- Holds the drive battery of a small robot through kerbs and bumps, yet lets users take it out by hand.
- Battery: 139 mm long, 25 mm wide, 47 mm high, 290 g. Leads leave both ends 37 mm above its foot.
- Datum: centre of the battery, on the top face of the 3 mm chassis plate; x along the battery.
- The plate has countersunk M3 holes at x = ±74.8, y = 0, reached from below only.
- Room: the near side of a power cable at y = −17.9, a motor's mount at y = 19.5, other parts beyond x = ±86.
- The battery leaves upward first, then sideways.
- In a head-on bump it pushes with about 20 N along x.
- Dry; 20 a year.

The battery stands tall on a 25 mm base, so it needs a locating rim and something over its top. The tray gives the rim, and two 20 mm hook-and-loop straps do the rest without tools.

Sintered PA12 forms rim, strap channels and screw lugs in one piece without a mould. The rim is 2 mm thick with 0.3 mm of play round the battery. It rises 10 mm above the 4 mm floor, well below the leads, so 10 mm of lift frees the battery. The 20 N of a bump goes into the end walls, which the lugs back up.

The straps pass under the floor in channels 1.8 mm deep, at a quarter of the length either side of the middle, and the rim is cut away there. Thread-forming screws come up through the plate into 2.4 mm pilot holes, 11 mm deep, in the 14 mm high lugs. The floor has a window in its middle.

The model, in build123d:

```python
"""Drive tray."""

from build123d import *

def block(x0, x1, y0, y1, z0, z1):
    """A box between the given faces."""
    return Solid.make_box(abs(x1 - x0), abs(y1 - y0), abs(z1 - z0), Plane((min(x0, x1), min(y0, y1), min(z0, z1))))


def rod(d, start, end):
    """A cylinder between two points."""
    way = Vector(end) - Vector(start)
    return Solid.make_cylinder(d / 2, way.length, Plane(start, z_dir=way))


PILOT = 2.4  # for thread-forming screws of 2.9 and 3 in nylon
FOOT_PILOT_DEEP = 11
DRIVE_PACK = (29.5, -75.5, 139, 25, 47)
TRAY_FLOOR, TRAY_WALL, TRAY_H, TRAY_PLAY, TRAY_LUG, STRAP_W, STRAP_T = 4, 2, 14, 0.3, 8, 20, 1.5


def tray_screws(pack):
    return [s * (pack[2] / 2 + TRAY_PLAY + TRAY_WALL + TRAY_LUG / 2 - 1) for s in (-1, 1)]


def strap_places(pack):
    return [s * pack[2] / 4 for s in (-1, 1)]


pack = DRIVE_PACK

length, width = pack[2] + 2 * TRAY_PLAY, pack[3] + 2 * TRAY_PLAY
with BuildPart() as part:
    with BuildSketch():
        RectangleRounded(length + 2 * TRAY_WALL, width + 2 * TRAY_WALL, 2)
        SlotCenterToCenter(2 * tray_screws(pack)[1], TRAY_LUG)
    extrude(amount=TRAY_H)
    add(block(-length / 2, length / 2, -width / 2, width / 2, TRAY_FLOOR, TRAY_H), mode=Mode.SUBTRACT)
    for x in strap_places(pack):
        gap = block(x - STRAP_W / 2 - 0.5, x + STRAP_W / 2 + 0.5, -width, width, 0, TRAY_H)
        add(gap - block(-length, length, -pack[3] / 2, pack[3] / 2, STRAP_T + 0.3, TRAY_FLOOR), mode=Mode.SUBTRACT)
    with BuildSketch():
        RectangleRounded(pack[2] / 4, pack[3] - 10, 4)
    extrude(amount=TRAY_FLOOR, mode=Mode.SUBTRACT)
    add([rod(PILOT, (x, 0, 0), (x, 0, FOOT_PILOT_DEEP)) for x in tray_screws(pack)], mode=Mode.SUBTRACT)

result = part.part
```
